Once a centrifuge's lid is unhooked, this sprung slider raises it clear of the hook and lets go the switch that feeds the motor; 10,000 are made a year. It runs vertically in a 4.6 mm wide gap crossed by a fixed 2 mm pin, from whose axis all sizes count: the shut lid's tongue ends 8 mm above, stands up to 0.5 mm higher when latched, and must rise past the hook's face at 12 mm, while the housing, not this part, stops the closing lid. Its spring, 3.4 mm inside, gives 2.8 N at 11 mm and 1.5 N at 15.5 mm, and stands 18.5 mm below on a 3 mm plate with a 3 mm hole, and the machine's steel floor plate lies 27.8 mm below; the switch's 4.8 mm roller, pressed, has its axis 8.0 mm behind and 2.7 mm above, and must come forward 0.4 mm before the lid has risen 3 mm.

Lifting the lid and working the switch with one slider ties the motor's power to the lid's real height. Acetal slides dry on the pin and the plate. Slot and cam lie in one 4 mm wide profile, so two mould halves form them without slides.

The pin runs in a slot 2.2 mm wide and 7.1 mm long. It ends the lift at 4.5 mm, which carries the tongue 0.5 mm past the hook's face. Downward it leaves 0.6 mm spare, so the closing lid never lands on the pin.

The cam's upright face, 5.6 mm behind the axis, holds the roller still through the latched lid's 0.5 mm of play. Below it a ramp at 35° to the travel lets the roller forward; the 0.4 mm is reached after about 2 mm of rise.

A 2.8 mm stem, 18.5 mm long, centres the spring and runs in the plate's hole. At full lift its tip is level with the plate's underside, so it is still guided over the whole 3 mm.

The part in OpenSCAD (millimetres):

```openscad
// Lifter. The lid's tongue stands on its top; its cam presses the switch's roller and then dwells; the latch's pin runs in its slot.
// Heights count from the machine's foot, 38 mm below the pin's axis. The part's y counts backward from that axis;
// only PIVOT_Y and SWITCH_Y count from the rotor's axis.

$fn = 96;

PIN_D = 2;
PIN_PLAY = 0.2;
TONGUE_Z = 46;
PIVOT_Y = -63;
PIVOT_Z = 38;
LIFTER_W = 4;
LIFTER_D = 6;
LIFT = 4.5;
LIFTER_FOOT_Z = 30.5;
FRAME_Z = 16.5;
SPIGOT_D = 2.8;
SWITCH_Y = -43;
LEVER_AT = [-8.6, 7.6];
// the lever is free at 12.5 degrees, switches at 5 and stops at 2
LEVER_L = 16;
ROLLER_D = 4.8;
ROLLER_RISE = 3.4;
LEVER_ANGLE = 3.5;
CAM_Z = 40;
CAM_ANGLE = 35;
CAM_Y = SWITCH_Y - PIVOT_Y - LEVER_AT[1] - LEVER_L * sin(LEVER_ANGLE)
    - ROLLER_RISE * cos(LEVER_ANGLE) - ROLLER_D / 2;

side_y = LIFTER_D / 2;
overtravel = 0.5;
ramp_z = CAM_Z - (CAM_Y - side_y) / tan(CAM_ANGLE);
fillet_r = 0.5;
eps = 0.01;

// Rounds the outer and the inner corners
module fillet_corners(r) {
    offset(r = r) offset(delta = -r)
        offset(r = -r) offset(delta = r)
            children();
}

module slot() {
    length = LIFT + overtravel - PIN_PLAY / 2;
    translate([0, PIVOT_Z + (overtravel - LIFT + PIN_PLAY / 2) / 2])
        hull()
            for (y = [-length / 2, length / 2])
                translate([0, y]) circle(d = PIN_D + PIN_PLAY);
}

module side() {
    difference() {
        fillet_corners(fillet_r)
            polygon([
                [-side_y, LIFTER_FOOT_Z],
                [side_y, LIFTER_FOOT_Z],
                [side_y, ramp_z],
                [CAM_Y, CAM_Z],
                [CAM_Y, TONGUE_Z],
                [-side_y, TONGUE_Z]
            ]);
        slot();
    }
}

module lifter() {
    spigot_l = LIFTER_FOOT_Z - FRAME_Z + LIFT;
    union() {
        rotate([90, 0, 90])
            linear_extrude(height = LIFTER_W, center = true)
                side();
        translate([0, 0, LIFTER_FOOT_Z - spigot_l])
            cylinder(d = SPIGOT_D, h = spigot_l + eps);
    }
}

lifter();
```
